- An upright in the welded side frame of an indoor guided vehicle; it holds the top rail over the bottom rail.
- The rails are 40 mm wide steel tubes, and their facing sides lie 287.5 mm apart.
- Posts stand at both ends and in the middle of a side. A bulkhead passes 24 mm from the middle post's centreline.
- On a corner post, a 5 mm brace plate meets the outer face, 30 mm wide and 134.5 mm above the bottom rail. It brings in up to 1.2 kN, level.
- Vertical load: up to 1.5 kN.
- The frame is powder coated after welding.
- 120 a year.

The vertical load is small; the level push of the brace settles the section. Taken as a beam on two supports, the post sees 1.2 kN x 134.5 x 153 / 287.5 = 86 Nm. Square tube of 40 x 40 x 2 in S235 has a modulus of about 3,300 mm³ at its vent hole, so even a diagonal push stays under 40 MPa. The flat of its face, 32 mm between the corner radii, takes the 30 mm brace with its weld.

The tube is as wide as the rails, so the sides lie flush. It is sawn square to 287.5 mm and needs no end preparation.

Welding closes both ends. A 4.5 mm hole in one wall, at half height, lets the hot air out, so it doesn't blow through the last bead. It doesn't drain the post: if it is left open, the wash before powder coating gets in, up to 0.18 litres stay below the hole, and in the oven they boil out over the coat. So a tapered, heat-proof silicone plug closes the hole once the welded frame has cooled, and stays in until the coat is baked. At 200 °C the air shut in behind it pushes with about 1 N; should the plug slip out there, no water follows it. One post serves all six places.

The part in CadQuery (millimetres):

```python
"""Post."""

import cadquery as cq

SILL_Z = 55
ROOF_Z = 428
SKIN = 1.5
RAIL_TOP = ROOF_Z - 2 * SKIN
TUBE, TUBE_WALL, TUBE_R = 40, 2, 4
RIVET_NUTS = {5: (7, 10, 1, 8.8, 5.5), 6: (9, 13, 1.5, 10.2, 6.5)}  # hole, head, its height, depth as set, thread
HEAD_5 = RIVET_NUTS[5][2]
LOWER_Z = SILL_Z + SKIN + HEAD_5 + TUBE / 2
UPPER_Z = RAIL_TOP - TUBE / 2
POST_H = UPPER_Z - LOWER_Z - TUBE
CLEAR = {3: 3.4, 4: 4.5, 5: 5.5, 6: 6.6, 8: 9, 10: 11}


def square_tube(length):
    """Along x, about its middle."""
    bore = TUBE - 2 * TUBE_WALL
    outer = cq.Workplane("XY").box(length, TUBE, TUBE).edges("|X").fillet(TUBE_R)
    inner = cq.Workplane("XY").box(length, bore, bore).edges("|X").fillet(TUBE_R - TUBE_WALL)
    return outer.cut(inner)


post = (
    square_tube(POST_H)
    .faces(">Z")
    .workplane(origin=(0, 0, 0))
    .hole(CLEAR[4], 2 * TUBE_WALL)  # vent; plugged once the welded frame has cooled, until the coat is baked
)

result = post
```
